A drone's landing leg, a 30 mm carbon tube leaning 19.5 degrees, has to be joined square to a 20 mm carbon skid that runs level. Both tubes are ground to ±0.05 mm. Taking the skid's axis as datum, the leg ends 12 mm up its own axis and has a 3.4 mm cross hole, square to the skid, 31 mm up. The skid passes straight through and must slide in before anything is tightened, and the floor is 20 mm below its axis. Each joint carries 191 N when the loaded aircraft stands, and more in hard landings on grass or tarmac. Make 400 a year, replaceable without damage to the tubes.

Replaceable joints on carbon tube call for clamping, not glue. One slit, 1.5 mm wide, runs the length of the fitting through both bores, which are 0.1 mm over the tubes' size so that they slide in.

One set of screws can't close two tubes properly. A cut beyond each side of the leg's body frees the ends of the 70 mm barrel. Each end has its own M3 screw for the skid, while two more close the body on the leg. A cross bolt at 31 mm, between flats, keeps the leg from pulling out.

The leg sits 32 mm deep. The barrel's 13.5 mm radius gives a 3.45 mm wall and leaves 6.5 mm above the floor. The part is milled from 6061-T6, slit after boring, and anodised against damp contact with carbon.

CAD program (FreeCAD, mm):

```python
"""Skid tee. The skid runs along y, the leg along z. Two screws close the body on the leg; each end of the barrel has its own, for the skid."""

import math
import FreeCAD as App
import Part
from FreeCAD import Vector


def sin(angle):
    return math.sin(math.radians(angle))


def cos(angle):
    return math.cos(math.radians(angle))


SIDES = (1, -1)
M3, M4, M5 = 3, 4, 5
CLEAR = {M3: 3.4, M4: 4.5, M5: 5.5}
SPOT_D = {M3: 6.5, M4: 7.5}  # seats for heads and nuts
LEAD_IN = 0.4
TUBE_PLAY = 0.1  # of a bored sleeve on its tube, which is ground to +-0.05, until the pinch screws close it
SLIT = 1.5
ROOT_R = 5.5  # where a lug leaves a sleeve
LEG_D = 30
SKID_D = 20
LEG_BORE = LEG_D + TUBE_PLAY
SKID_BORE = SKID_D + TUBE_PLAY
LEG_SLEEVE_R = 17.5
TEE_TOP, TEE_SEAT, TEE_SHOULDER, TEE_R, TEE_L = 44, 12, 14, 13.5, 50
TEE_LUG_W, TEE_PINCH_Y, TEE_PINCH_Z, TEE_BOLT_Z = 10, 21, 36, 31
BARREL_L, BARREL_LUG_Z, BARREL_PINCH_Z, RELIEF_Z = 70, 19, 14.5, -5  # a cut down to RELIEF_Z frees each end of the barrel
BARREL_PINCH_Y = (TEE_L / 2 + SLIT + BARREL_L / 2) / 2
TEE_STUB, BOLT_FLAT = 8, 17.1  # half widths: of the body's ends at the shoulder, and over the cross bolts' flats
X, Y, Z = Vector(1, 0, 0), Vector(0, 1, 0), Vector(0, 0, 1)


def turned(point, angle):
    return (point[0] * cos(angle) - point[1] * sin(angle), point[0] * sin(angle) + point[1] * cos(angle))


def tangent(point, centre, radius, way):
    """Where a line from the point touches the circle; way 1 is counter-clockwise from the point, seen from the centre."""
    dx, dy = point[0] - centre[0], point[1] - centre[1]
    x, y = turned((radius, 0), math.degrees(math.atan2(dy, dx) + way * math.acos(radius / math.hypot(dx, dy))))
    return (centre[0] + x, centre[1] + y)


def lugged_ring(radius, width, reach, angles):
    """A sleeve's section, with a lug of that width standing out to reach at each angle; the angles are evenly spaced."""
    side = width / 2
    # centre of the root fillet, for a lug along x
    y = side + ROOT_R
    x = math.sqrt((radius + ROOT_R)**2 - y**2)
    lean = math.degrees(math.atan2(y, x))
    ring_x, ring_y = turned((radius, 0), lean)
    dx, dy = turned((ROOT_R, 0), lean / 2 - 135)
    mid_x, mid_y = x + dx, y + dy
    step = 360 / len(angles)

    def at(px, py, angle):
        return Vector(*turned((px, py), angle), 0)

    edges = []
    for a in angles:
        edges.append(Part.Arc(at(ring_x, -ring_y, a), at(mid_x, -mid_y, a), at(x, -side, a)).toShape())
        edges += Part.makePolygon([at(x, -side, a), at(reach, -side, a), at(reach, side, a), at(x, side, a)]).Edges
        edges.append(Part.Arc(at(x, side, a), at(mid_x, mid_y, a), at(ring_x, ring_y, a)).toShape())
        edges.append(Part.Arc(at(ring_x, ring_y, a), at(radius, 0, a + step / 2), at(ring_x, -ring_y, a + step)).toShape())
    return Part.Face(Part.Wire(edges))


def lead_in(radius, mouth, direction):
    """The cone that chamfers a bore's mouth; the bore runs from the mouth along the direction."""
    return Part.makeCone(radius + LEAD_IN, radius - LEAD_IN, 2 * LEAD_IN, mouth, direction)


def tee_side(half_width):
    """The tee seen along the skid: from that half width at the shoulder it runs tangent onto the barrel."""
    x, z = tangent((half_width, TEE_SHOULDER), (0, 0), TEE_R, -1)
    right, left = Vector(x, 0, z), Vector(-x, 0, z)
    edges = Part.makePolygon([right, Vector(half_width, 0, TEE_SHOULDER), Vector(-half_width, 0, TEE_SHOULDER), left]).Edges
    edges.append(Part.Arc(left, Vector(0, 0, -TEE_R), right).toShape())
    return Part.Face(Part.Wire(edges))


LEG_PINCHES = [(s * TEE_PINCH_Y, TEE_PINCH_Z) for s in SIDES]
SKID_PINCHES = [(s * BARREL_PINCH_Y, BARREL_PINCH_Z) for s in SIDES]

solids = []
for half_width, half_length in ((BOLT_FLAT, LEG_SLEEVE_R), (TEE_STUB, TEE_L / 2)):
    side = tee_side(half_width).translated(Vector(0, -half_length, 0))
    solids.append(side.extrude(Vector(0, 2 * half_length, 0)))

leg_h = TEE_TOP - TEE_SHOULDER
sleeve = lugged_ring(LEG_SLEEVE_R, TEE_LUG_W, TEE_L / 2, [90, -90]).translated(Vector(0, 0, TEE_SHOULDER))
flats = Part.makeBox(2 * BOLT_FLAT, TEE_L, leg_h, Vector(-BOLT_FLAT, -TEE_L / 2, TEE_SHOULDER))
solids.append(sleeve.extrude(Vector(0, 0, leg_h)).common(flats))

barrel_end = lugged_ring(TEE_R, TEE_LUG_W, BARREL_LUG_Z, [90]).rotated(Vector(0, 0, 0), X, 90)
for s in SIDES:
    section = barrel_end.translated(Vector(0, s * TEE_L / 2, 0))
    solids.append(section.extrude(Vector(0, s * (BARREL_L - TEE_L) / 2, 0)))

tee = solids[0].multiFuse(solids[1:]).removeSplitter()

cuts = []
for s in SIDES:
    y = s * (TEE_L + SLIT) / 2
    cuts.append(Part.makeBox(2 * LEG_SLEEVE_R, SLIT, TEE_TOP, Vector(-LEG_SLEEVE_R, y - SLIT / 2, RELIEF_Z)))

cuts.append(Part.makeCylinder(LEG_BORE / 2, TEE_TOP - TEE_SEAT, Vector(0, 0, TEE_SEAT), Z))
cuts.append(lead_in(LEG_BORE / 2, Vector(0, 0, TEE_TOP), -Z))

cuts.append(Part.makeCylinder(SKID_BORE / 2, BARREL_L, Vector(0, -BARREL_L / 2, 0), Y))
for s in SIDES:
    cuts.append(lead_in(SKID_BORE / 2, Vector(0, s * BARREL_L / 2, 0), Vector(0, -s, 0)))

cuts.append(Part.makeBox(SLIT, BARREL_L, TEE_TOP, Vector(-SLIT / 2, -BARREL_L / 2, 0)))

for y, z in LEG_PINCHES + SKID_PINCHES:
    seat = Vector(TEE_LUG_W / 2, y, z)
    cuts.append(Part.makeCylinder(SPOT_D[M3] / 2, LEG_SLEEVE_R, seat, X))
    cuts.append(Part.makeCylinder(CLEAR[M3] / 2, TEE_LUG_W / 2, seat, -X))
    cuts.append(Part.makeCylinder(M3 / 2, LEG_SLEEVE_R, seat, -X))

cuts.append(Part.makeCylinder(CLEAR[M3] / 2, 2 * LEG_SLEEVE_R, Vector(-LEG_SLEEVE_R, 0, TEE_BOLT_Z), X))

for tool in cuts:
    tee = tee.cut(tool)

result = tee.removeSplitter()
Part.show(result)
```
